It joins a toy robot's head to its torso, so that a child can turn the head 45 degrees each way and it stays there. Both shells are split front to rear and close around this part. Heights in mm from the torso's top.
- Torso: wall from 0 down to −2, hole 28.3. For draft, both faces of the wall fall by 0.7 degrees to front and rear, 0.17 at the hole's edge.
- Head: rim from 3.2 to 6.2, whose faces rise as much to front and rear, hole 28.3, with a slot 4.4 wide in front that reaches 17.1 from the axis. The head must not turn on this part.
- Drag comes from a bought O-ring, 28 × 2, squeezed by a fifth under the torso's wall.
- End stops in the torso: faces 17.5 to each side, from 11 behind the axis rearwards, down to −7.4. A child turns against them with 1.1 N m.
- Through the middle pass the eye leads and two screws with 9 mm heads, 6 in front of and behind the axis.
- White; 50,000 a year.

Since both shells close around it, the neck can be one spool with a groove for each wall. Both journals are 28 mm thick. A collar of 34 mm fills the gap between torso and head, and flanges of 33 and 34 mm keep the two from being pulled apart.

The lower flange leaves 1.6 mm under the torso's wall, which squeezes the 2 mm ring by a fifth. A key 4 mm wide fits the head's slot. At the back a lug 6 mm wide reaches to the stops. At 45 degrees it meets their flat faces 14.5 mm behind the axis, so 1.1 N m puts 76 N on it: 54 N across it and 54 N along it, 13 + 3 = 16 MPa at its root.

The screw heads reach 6 + 4.5 = 10.5 mm from the axis, so the bore has a radius of 11.5 mm. The journals keep a wall of over 2 mm.

It is moulded in white ABS. The grooves would lock it in a mould that opens along the axis, so the mould parts lengthwise and one slide forms the bore.

The part in CadQuery (millimetres):

```python
"""Neck."""

import math
import cadquery as cq

WALL = 2.0
DRAFT = 0.7  # least draft
SLOPE = math.tan(math.radians(DRAFT))
HEAD_Z = 336
HEAD_CHIN = -53.8
CHIN_WALL = 3
NECK_R, NECK_JOURNAL_R, NECK_BORE_R = 17, 14, 11.5
NECK_RING, NECK_SQUEEZE = (28, 2), 0.2  # a soft, greased ring: about 0.17 N m
NECK_FLANGE_R, NECK_LUG_R, NECK_LUG_D = 16.5, 20.5, 6
TORSO_TOP = 279

NECK_TOP = HEAD_Z + HEAD_CHIN - TORSO_TOP  # the neck's heights count from the torso's top
NECK_FLANGE = -WALL - (1 - NECK_SQUEEZE) * NECK_RING[1] - NECK_JOURNAL_R * SLOPE / 2
NECK_FOOT = NECK_FLANGE - 3.2


def neck_bore(length):
    return cq.Workplane(obj=cq.Solid.makeCone(NECK_BORE_R, NECK_BORE_R + SLOPE * length, length, pnt=cq.Vector(0, 0, NECK_FOOT - 2)))


low, high, fall = NECK_FOOT, NECK_TOP + CHIN_WALL + WALL + 0.2, 0.2

body = (
    cq.Workplane("XZ")
    .polyline([
        (0, low - 0.9), (NECK_FLANGE_R, low + fall), (NECK_FLANGE_R, NECK_FLANGE - 0.13), (NECK_JOURNAL_R, NECK_FLANGE),
        (NECK_JOURNAL_R, 0.02), (NECK_R, fall), (NECK_R, NECK_TOP - fall), (NECK_JOURNAL_R, NECK_TOP - 0.02),
        (NECK_JOURNAL_R, NECK_TOP + CHIN_WALL + 0.25), (NECK_R, NECK_TOP + CHIN_WALL + 0.45),
        (NECK_R, high - fall), (0, high + 0.9),
    ])
    .close()
    .revolve(360, (0, 0, 0), (0, 1, 0))
)

# key in the head
key_bottom, key_top = NECK_TOP - 0.6, NECK_TOP + CHIN_WALL + 0.8
key = (
    cq.Workplane("XZ", origin=(0, -NECK_BORE_R - 1, (key_bottom + key_top) / 2))
    .rect(4, key_top - key_bottom)
    .extrude(NECK_R - 0.3 - NECK_BORE_R - 1, taper=DRAFT)
)

# stop lug
lug_bottom, lug_top = low + 0.1, NECK_FLANGE - 0.3
lug = (
    cq.Workplane("ZX", origin=(0, NECK_BORE_R + 1, (lug_bottom + lug_top) / 2))
    .rect(lug_top - lug_bottom, NECK_LUG_D)
    .extrude(NECK_LUG_R - NECK_BORE_R - 1, taper=DRAFT)
)
lug_end = (
    cq.Workplane("XY", origin=(0, NECK_LUG_R, low + 0.25))
    .circle((NECK_LUG_D - 0.25) / 2)
    .extrude(NECK_FLANGE - low - 0.7)
)

result = body.union(key).union(lug).union(lug_end).cut(neck_bore(20))
```
